- Connects a ball nut to the carriage that it drives across a laser marking machine.
- Ball nut: body 28 mm in diameter; its flange takes four M5 screws on a 38 mm circle, at 45° to the base.
- Carriage: a flat plate 44 mm from the screw's axis. Four M5 screws come through it, 40 apart across the screw and 24 apart along it, the first pair 8 mm from the nut's flange.
- The housing runs inside a channel 60 mm wide, whose floor is 24 mm from the axis on the side away from the plate.
- Thrust: 376 N in normal moves, 750 N at peak, both ways. Speed 150 mm/s.
- The nut must stay square to the screw.
- Clean side of the machine; 150 a year.

A thrust of 750 N at 44 mm from the plate tips the housing with 33 N m, so its foot needs length along the screw. I make it 40 mm long. If it tips about one edge, the far pair of screws stands 32 mm away and takes about 1,030 N, or 515 N each. M5 in 12 mm of thread holds that easily.

It is a solid 6061 block, 52 wide and 64 high. That leaves 4 mm to each wall of the channel and 4 mm to its floor. The two corners near the floor are rounded.

The foot is milled flat first, and set against the vice's fixed jaw. The flange's seat, the 28.1 mm bore and the flange's four threads are then cut in one set-up from the flange side, so the face that squares the nut is true to the bore and square to the foot. The foot's squareness counts most, since the bore has 0.1 mm of play and can't hold the nut straight. The bore goes right through, since the flange takes the thrust and no shoulder is needed. The threads in the foot follow in a jig.

CAD program (build123d, mm):

```python
"""Nut housing."""

import math
from build123d import *

RIGHT = (1, 0, 0)
BACK = (0, 1, 0)
FRONT = (0, -1, 0)
UP = (0, 0, 1)
DOWN = (0, 0, -1)
BELOW = (Align.CENTER, Align.CENTER, Align.MAX)
CUT = Mode.SUBTRACT


def pm(size, middle=0):
    return middle - size, middle + size


def grid(us, vs):
    return [(u, v) for u in us for v in vs]


def polar(radius, *angles):
    return [(radius * math.cos(math.radians(a)), radius * math.sin(math.radians(a))) for a in angles]


PITCH = {3: 0.5, 4: 0.7, 5: 0.8, 6: 1, 8: 1.25, 10: 1.5, 12: 1.75}
LEAD_IN = 0.5
NUT_D = 28
NUT_HOLES = polar(19, 45, 135, 225, 315)
NUT_BLOCK_W, NUT_BLOCK_L, NUT_HEIGHT, NUT_BASE_HOLES = 52, 40, 44, grid(pm(20), (8, 32))


def place(origin, way=UP, across=None):
    return Location(Plane(origin, x_dir=across or (BACK if way[0] else RIGHT), z_dir=way))


def under(z, points):
    return [place((x, y, z), DOWN) for x, y in points]


def front(y, points):
    return [place((x, y, z), FRONT) for x, z in points]


def drill(spots, d, depth, lead_in=0):
    with Locations(*spots):
        Cylinder(d / 2, depth, align=BELOW, mode=CUT)
        if lead_in:
            Cone(d / 2, d / 2 + lead_in, lead_in, align=BELOW, mode=CUT)


def tap(spots, m, depth):
    """A blind thread; its core goes three pitches deeper."""
    drill(spots, m, depth)
    drill(spots, round(m - PITCH[m] + 0.01, 1), depth + 3 * PITCH[m])


def shape(points):
    """A face through corners (u, v) or (u, v, radius)."""
    if sum(a[0] * b[1] - a[1] * b[0] for a, b in zip(points, [*points[1:], points[0]])) < 0:
        points = points[::-1]
    flat = Face(Wire.make_polygon([p[:2] for p in points]))
    for u, v, radius in (p for p in points if len(p) > 2):
        flat = flat.fillet_2d(radius, [flat.vertices().sort_by_distance((u, v, 0))[0]])
    return flat


def outline(points, mode=Mode.ADD):
    add(shape(points), mode=mode)


def nut_seat():
    drill(under(0, [(0, 0)]), NUT_D + 0.1, NUT_BLOCK_L, LEAD_IN)
    tap(under(0, NUT_HOLES), 5, 12)


height = NUT_HEIGHT

w = NUT_BLOCK_W / 2
with BuildPart() as part:
    with BuildSketch():
        outline([(-w, -height), (w, -height), (w, 20, 4), (-w, 20, 4)])
    extrude(amount=NUT_BLOCK_L)
    nut_seat()
    tap(front(-height, NUT_BASE_HOLES), 5, 12)

result = part.part
```
